Under the top panel of a lit cabinet, low-voltage wires lie in two grooves that run front to back. One cover closes each; 300 are needed a year.

- Datum: the groove's centreline, and the rear face of a door switch at its front end.
- Groove 8 mm wide and 8 deep, in 18 mm board. It must be covered from the switch back to a mirror 412.5 mm away, which the cover must not touch.
- A light bar, 17 mm wide and flush with the ceiling, ends 30 mm to one side of the centreline. Its middle is 62 mm behind the switch. The cover must hold this end up; the bar weighs 90 g.
- An 8 mm channel joins the bar's end to the groove.
- Tall glasses stand below, so it should be thin.
- Service staff must be able to remove it without damage.

One flat strip can close the groove and hold the light bar, if it is wide enough to reach both. I make it 48 mm wide: 10 mm beyond the groove's centreline on one side and 38 mm on the other, which laps the bar's end by 8 mm. Its length is 410.5 mm, 2 mm short of the mirror.

Beech, 4 mm thick, is sawn from planed stock with the grain along the strip, then stained and lacquered to match the cabinet. The bar's weight is under 1 N, so strength does not decide the thickness; 4 mm leaves 2.6 mm of wood under the countersunk screw heads.

Three 3.2 mm holes, countersunk to 6 mm, lie on the strip's own centreline, 165 mm apart. That line is 14 mm from the groove's, so the screws bite solid board, and the front one passes ahead of the plug channel. With the screws out, the strip lifts off whole.

The part in CadQuery (millimetres):

```python
"""Groove cover, drawn upside down: the countersunk face, on z = 0, looks down in use.

The origin is the middle of that face, 14 mm from the groove's centreline and 205.25 mm behind the switch.
"""

import cadquery as cq

DEPTH = 500
FRONT, REAR = -DEPTH / 2, DEPTH / 2
DOOR_T = 18
LEATHER = 1  # on the fronts of the cabinet's doors
BUFFER_H = 3
DOOR_EDGE = DOOR_T + LEATHER
DOOR_BACK = FRONT + DOOR_EDGE
REBATE_W = 24
BACK_HOLE = 3.2
BACK_SINK = 6
CASE_FRONT = DOOR_BACK + BUFFER_H
SHOULDER = REAR - REBATE_W
GLASS_ROOM, MIRROR_T = 2, 4
TAPE_T = 1.5
MIRROR_BACK = SHOULDER - TAPE_T
GLASS_REAR = MIRROR_BACK - MIRROR_T - GLASS_ROOM
COVER_W = 48
COVER_T = 4
COVER_ROW = (-165, 0, 165)
SWITCH_L = 36
COVER_FRONT = CASE_FRONT + SWITCH_L
COVER_L = GLASS_REAR - COVER_FRONT

cover = (
    cq.Workplane("XY")
    .rect(COVER_L, COVER_W)
    .extrude(-COVER_T)
    .faces(">Z")
    .workplane(origin=(0, 0, 0))
    .pushPoints([(u, 0) for u in COVER_ROW])
    .cskHole(BACK_HOLE, BACK_SINK, 90)
)

result = cover
```
